- A patrol robot backs on to its charging dock. This part holds the contact plate out behind the tail, so that the contacts touch first.
- Distances count rearward from the flat tail cover, which is 3 mm thick; heights from the plate's centre.
- Contact plate: 100 wide, 90 high, 15 thick over its strips, with M4 threads, 9 deep, at ±40 across and ±32 in height.
- The cover has matching holes, and the screws enter from its front.
- The tail's sensors reach 33 mm back; the contacts must stand at least 8 mm beyond them.
- Three leads leave the plate's back toward the robot's right, through two rubber bushes for 12 mm holes.
- The robot can press on the dock with 800 N.
- Rain and road dirt. Yearly need: 60.

The contacts must reach at least 41 mm back, and the plate gives 15 of that. I make the block 30 mm deep: the strips then stand at 45 mm, 12 beyond the sensors. The M4 × 40 screws pass 33 mm of cover and block and still hold 7 mm in the plate.

It is a hollow frame with the plate's own outline, 100 by 90 mm, and 4 mm walls. The leads need the space inside, and a solid block would only add powder and weight. Four corner posts, 14 by 20 mm, merge with the walls and carry 4.6 mm through holes, so the screws clamp on solid material. The walls alone have about 1,450 mm² of section, so 800 N makes 0.55 MPa.

Two 12 mm holes in the right wall take the lead bushes, and a 4 mm hole in the bottom wall drains it. At 60 a year I have it sintered in PA12, without tooling, and painted.

The part in CadQuery (millimetres):

```python
"""Contact block. z = 0 is its face on the cover, and Z points ahead, so the block reaches back to z = -30. Y is up, and the robot's right is -X."""

import cadquery as cq

BUSH_D = 12
PILOT_CLEARANCE = 4.6


def corners_of(x, y):
    return [(i * x, j * y) for i, j in ((1, 1), (-1, 1), (-1, -1), (1, -1))]


CHARGER_SIZE = (100, 90)
CHARGER_SCREWS = corners_of(40, 32)
CHARGER_REACH, CHARGER_WALL = 30, 4  # a hollow block sets the contacts out, so that they are the first thing to meet the dock

CHARGER_WAYS = (
    cq.Workplane("YZ", origin=(-CHARGER_SIZE[0] / 2, 0, 0))
    .pushPoints([(y, -10) for y in (-10, 10)])
    .circle(BUSH_D / 2)
    .extrude(CHARGER_WALL)
)  # for the leads to the fuse box and to the rear housing

drain = (
    cq.Workplane("XZ", origin=(0, -CHARGER_SIZE[1] / 2, -CHARGER_REACH / 2))
    .circle(4 / 2)
    .extrude(-CHARGER_WALL)
)

spacer = (
    cq.Workplane("XY")
    .rect(*CHARGER_SIZE)
    .extrude(-CHARGER_REACH)
    .edges("|Z")
    .fillet(2)
    .faces(">Z")
    .workplane(origin=(0, 0, 0))
    .rect(*(size - 2 * CHARGER_WALL for size in CHARGER_SIZE))
    .cutThruAll()
    .pushPoints(CHARGER_SCREWS)
    .rect(14, 20)
    .extrude(-CHARGER_REACH)
    .pushPoints(CHARGER_SCREWS)
    .circle(PILOT_CLEARANCE / 2)
    .cutThruAll()
    .cut(CHARGER_WAYS)
    .cut(drain)
)

result = spacer
```
